- Trim piece for the two end walls of a recess in a moulded cover. On the right it also hides a fixing screw.
- Datum: the middle of its seat on the wall's flat face. The wall is 2.5 mm thick, and about 21 mm from top to floor of the recess.
- Two openings at 18 mm either side of the middle, each 4 mm along the piece and 6.5 mm across.
- On the right, a screw well 7.3 mm wide breaks through the wall at the middle and runs on towards the floor.
- Pressed in by hand; lifted out with a screwdriver blade whenever the cover comes off, and used again.
- Coloured to stand out from the white cover. Self-extinguishing.
- 100,000 a year.

The piece has to snap in, come out again and survive it. Polypropylene of V0 grade, moulded in green, suits short legs that must bend each time.

It is 52 x 11 mm and 3.5 mm high with round ends. That covers both openings and the upper part of the well, and leaves the well's lower end open for the blade. The underside is hollow below a 1.5 mm top, and the front has a shallow dish.

Two legs, about 0.9 mm thick and 6.3 mm wide, pass the openings. Their 0.5 mm barbs catch behind the 2.5 mm wall by 0.45 mm. The barbs are ramped on both sides: the long ramp leads them in, and the short one, 0.25 mm high, lets a blade lift them out. A slide in the mould forms each barb.

CAD program (FreeCAD, mm):

```python
"""Insert."""

import math

import FreeCAD as App
import Part
from FreeCAD import Vector

WALL = 2.5
DRAFT = 1
INSERT_L = 52
INSERT_W = 11
INSERT_H = 3.5
INSERT_HOLE_X, INSERT_HOLE_L, INSERT_HOLE_W, LEG, BARB, BARB_RAMP = 18, 4, 6.5, 0.9, 0.5, 0.25
LEG_X, CATCH_Z = INSERT_HOLE_X + INSERT_HOLE_L / 2 - 0.05, -WALL

ORIGIN, Z_AXIS = Vector(0, 0, 0), Vector(0, 0, 1)


def prism(points, length):
    """An outline in y and z, drawn out along x."""
    outline = [Vector(-length / 2, y, z) for y, z in points]
    face = Part.Face(Part.makePolygon(outline + outline[:1]))
    return face.extrude(Vector(length, 0, 0))


def bar(length, width, z, height, taper=DRAFT):
    """A bar along x whose two long sides are drafted."""
    inset = abs(height) * math.tan(math.radians(taper))
    y = width / 2
    return prism([(-y, z), (y, z), (y - inset, z + height), (inset - y, z + height)], length)


def pad(length, width, radius, z, height, taper=DRAFT):
    """A drafted block with round corners that starts at z; a negative height points into the wall."""
    inset = abs(height) * math.tan(math.radians(taper))
    x, y = length / 2 - radius, width / 2 - radius
    (low, r_low), (high, r_high) = sorted([(z, radius), (z + height, radius - inset)])

    # Two crossed bars, with a quarter cone in each corner
    block = bar(2 * x, width, z, height, taper)
    parts = [bar(2 * y, length, z, height, taper).rotated(ORIGIN, Z_AXIS, 90)]
    corner = Part.makeCone(r_low, r_high, high - low, Vector(0, 0, low), Z_AXIS, 90)
    for angle, cx, cy in ((0, x, y), (90, -x, y), (180, -x, -y), (270, x, -y)):
        parts.append(corner.rotated(ORIGIN, Z_AXIS, angle).translated(Vector(cx, cy, 0)))
    return block.multiFuse(parts).removeSplitter()


top = 1.5
body = pad(INSERT_L, INSERT_W, INSERT_W / 2 - 0.1, 0, INSERT_H, 3)
rim = [e for e in body.Edges if all(abs(v.Z - INSERT_H) < 1e-5 for v in e.Vertexes)]
body = body.makeFillet(0.8, rim)
body = body.cut(pad(INSERT_L - 2.4, INSERT_W - 2.4, INSERT_W / 2 - 1.3, 0, INSERT_H - top, 3))
body = body.cut(pad(INSERT_L - 6, INSERT_W - 5, 2.9, INSERT_H, -0.6, 20))

# Snap legs, ramped both ways so that the insert can be prised out
leg = prism([(LEG_X - LEG - 0.1, INSERT_H - top), (LEG_X - LEG, CATCH_Z - 2.2), (LEG_X - 0.1, CATCH_Z - 2.2), (LEG_X + BARB, CATCH_Z - 0.7),
             (LEG_X + BARB, CATCH_Z - BARB_RAMP), (LEG_X, CATCH_Z), (LEG_X, 0), (LEG_X + BARB, 0), (LEG_X + BARB + 0.05, INSERT_H - top)], INSERT_W)
leg = leg.common(bar(INSERT_L, INSERT_HOLE_W - 0.2, INSERT_H, -10).rotated(ORIGIN, Z_AXIS, 90))
for angle in (90, -90):
    body = body.fuse(leg.rotated(ORIGIN, Z_AXIS, angle))

result = body.removeSplitter()
Part.show(result)
```
